Two fixed battery packs are threaded on three 8 mm rods behind a bearing plate. We need something on each rod to hold the first pack off that plate. The body of an angle sensor stands 22 mm out from the plate's rear face, and the pack must not touch it; every further millimetre is taken from the space behind the packs.

The pack rests on the ends of its Ø12 columns, which have 8.5 mm bores for the rods. While the hull is built on end, packs and electronics of about 12 kg can stand on the three pieces together. It is dry inside, and they never move. Sixty a year.

A plain sleeve on each rod does this. It is drawn 6061-T6 bar, drilled through and chamfered, with no other feature to machine.

The length is 23 mm, which clears the 22 mm sensor by 1 mm and gives the rest back to the space behind. The outside is Ø12, like the column it meets, so the load passes straight on. The bore is 8.5 mm, which slides over the 8 mm rod.

Both ends have 0.4 mm chamfers, which leave a ring of about 31 mm² to bear on. Twelve kilograms over three sleeves is 39 N each, or 39 / 31 = 1.3 MPa. Strength doesn't decide anything here; the length does.

The model, in OpenSCAD:

```openscad
// Pack spacer.

$fn = 96;

PACK_ROD_D = 8;
PACK_COLUMN_D = 12;
SPACER = 23;

d = PACK_COLUMN_D;
bore = PACK_ROD_D + 0.5;
length = SPACER;
edge = 0.4;

// The half section of a ring, with its corners broken by edge.
module band(r0, r1, z0, z1, edge) {
    polygon([
        [r0 + edge, z1], [r0, z1 - edge], [r0, z0 + edge], [r0 + edge, z0],
        [r1 - edge, z0], [r1, z0 + edge], [r1, z1 - edge], [r1 - edge, z1]
    ]);
}

rotate_extrude()
    band(bore / 2, d / 2, 0, length, edge);
```
